If a sensor fails, a plastic tote of 50 kg reaches the closed end of a roller lane at 0.3 m/s, and this part must stop it without damage to either; 100 are needed a year, for dry halls. It spans 460 mm between two steel side webs, which have 5.5 mm holes 51 mm beyond the last roller's axis, at 2 and 18 mm above the roller tops. That roller is 50 mm across, side guides end 40 mm beyond its axis, and an end panel stands 69 mm beyond it, with its upper edge 18 mm below the roller tops.

A blow of 0.5 x 50 x 0.3² = 2.25 J is best taken by something that gives. A plain acetal bar, 25 mm deep and 30 mm high, is spring and buffer in one, and it doesn't mark the totes.

Under a load spread over its length the bar's middle yields about 1 mm for every 85 N, and the bar on average 0.64 of that. Such a blow peaks near 770 N, with some 9 mm of bend in the middle: 0.5 x 770 x 0.64 x 9.1 = 2,240 N mm. A tote with stiff corners presses nearer the bar's ends and strikes harder, which is to be tested. The moment is 770 x 0.46 / 8 = 44 N m, and 44,000 / 3,125 gives 14 MPa, far below what acetal bears. A stiff steel bar would leave the yielding to the tote.

The bar stands from 5 mm below the roller tops to 25 mm above, so a tote's foot can't slip under it. It bends back freely, as the panel's edge lies lower. It is sawn from flat stock to 460 mm and has two blind M5 threads, 15 mm deep, in each end. Two screws per end also keep it from rolling over.

The part in CadQuery (millimetres):

```python
"""End stop. Origin in the bar's middle, 55 beyond the last roller's axis and 10 above the roller tops; x runs across the lane, y away from the rollers, z up."""

import math
import cadquery as cq

PITCH = {3: 0.5, 4: 0.7, 5: 0.8, 6: 1, 8: 1.25, 10: 1.5}  # ISO 261 coarse threads
LANE_W = 460
WEB_X = LANE_W / 2
BUFFER_BAR = (25, 30)


def tan(angle):
    return math.tan(math.radians(angle))


def tap_blind(size, depth):
    """A tapped blind hole, with the drill's run-out and point, along -x from the origin."""
    core = round(size - PITCH[size] + 0.01, 1)
    core_depth = depth + 3 * PITCH[size]
    return (
        cq.Workplane("XY")
        .polyline([
            (0, 0),
            (0, size / 2),
            (-depth, size / 2),
            (-depth, core / 2),
            (-core_depth, core / 2),
            (-core_depth - core / 2 / tan(59), 0),
        ])
        .close()
        .revolve(360, (0, 0, 0), (1, 0, 0))
    )


bar = cq.Workplane("XY").box(LANE_W, *BUFFER_BAR)
for z in (-8, 8):
    hole = tap_blind(5, 15).translate((WEB_X, -4, z))
    bar = bar.cut(hole).cut(hole.mirror("YZ"))

result = bar
```
